A hand-held joystick box lives in an open cup on the front of a vehicle. The cup's curved wall is already settled; I need the piece that closes its bottom and fixes it to the cabinet.

Origin: on the cabinet's front face, at the cup's centre and lower edge; y points into the cabinet, z up. The wall is a U, 107 high, with an inside radius of 53.1 about y = -60 and straight sides back to the face. It will be welded to your piece.

The box is 84 x 84 x 96 with its upright edges rounded to 10, weighs 0.33 kg, and its back stands at y = -4. M4 x 6 screws come from inside the cabinet, through its 1.52 mm front, at x = ±43, z = 35 and 98. Nothing can be held from the cup's side once it is welded.

People lean on the cup: allow 200 N down at its front edge. 100 a year.

One folded piece does both jobs: a floor shaped to the U, and a back plate that rises the wall's full 107 mm. It is laser-cut from 1.9 mm DC01 and bent once. Both parts are 106 mm wide, 0.1 mm inside the wall on each side, so the piece slides in and the weld gap stays small.

With 200 N at the front, 113 mm out, the upper screws see 200 x 113 / 63 = 359 N, or 180 N each. M4 carries that easily. The wall, welded round the floor and the back, keeps the bend from opening.

Four pressed-in M4 nuts sit in the back plate, since no one can hold a loose nut there. They reach 3.9 mm out from the cabinet's face, and the screws' ends 6 - 1.52 = 4.5 mm, which is past the box's back at 4 mm. Both stand beside the box's rounded edges, though, and clear them by over 2 mm. Longer screws would eat into that. The back's upper corners are rounded to 8 mm, as hands reach in there. The cup is powder coated after welding.

The model, in OpenSCAD:

```openscad
// Cup base.

$fn = 192;
eps = 0.01;

PANEL = 1.9;
CLINCH_HOLE = 5.4;  // M4
CUP_R = 55;
CUP_Y = -60;
CUP_Z = 165;
CUP_TOP = 272;
CUP_SCREWS = [for (x = [-43, 43], z = [200, 263]) [x, z]];
CORNER_R = 8;

inner = CUP_R - PANEL - 0.1;
height = CUP_TOP - CUP_Z;

// Points of an arc from angle a to angle b.
function arc(centre, r, a, b) =
    let (n = ceil($fn * abs(b - a) / 360))
    [for (i = [0:n]) let (w = a + (b - a) * i / n) centre + r * [cos(w), sin(w)]];

// Section of the floor and back wall, a sheet t thick; its bend is square, with an inside radius of t.
module folded(t) {
    bend = [-2 * t, 2 * t];
    polygon(concat(
        [[CUP_Y, 0]],
        arc(bend, 2 * t, -90, 0),
        [[0, height], [-t, height]],
        arc(bend, t, 0, -90),
        [[CUP_Y, t]]
    ));
}

// The U of the joystick cup, seen from above.
module cup_plan(radius, back) {
    polygon(concat(
        [[radius, back], [-radius, back]],
        arc([0, CUP_Y], radius, 180, 360)
    ));
}

// What rounding takes off the top right corner of the wall.
module corner_cut(r) {
    translate([inner - r, height - r])
        difference() {
            square(r + eps);
            circle(r);
        }
}

difference() {
    union() {
        rotate([90, 0, 90])
            linear_extrude(2 * inner, center = true)
                folded(PANEL);
        linear_extrude(PANEL)
            cup_plan(inner, CUP_Y / 2);
    }

    for (side = [0, 1])
        mirror([side, 0, 0])
            rotate([90, 0, 0])
                linear_extrude(4 * PANEL, center = true)
                    corner_cut(CORNER_R);

    for (p = CUP_SCREWS)
        translate([p[0], 0, p[1] - CUP_Z])
            rotate([90, 0, 0])
                cylinder(h = 4 * PANEL, d = CLINCH_HOLE, center = true);
}
```
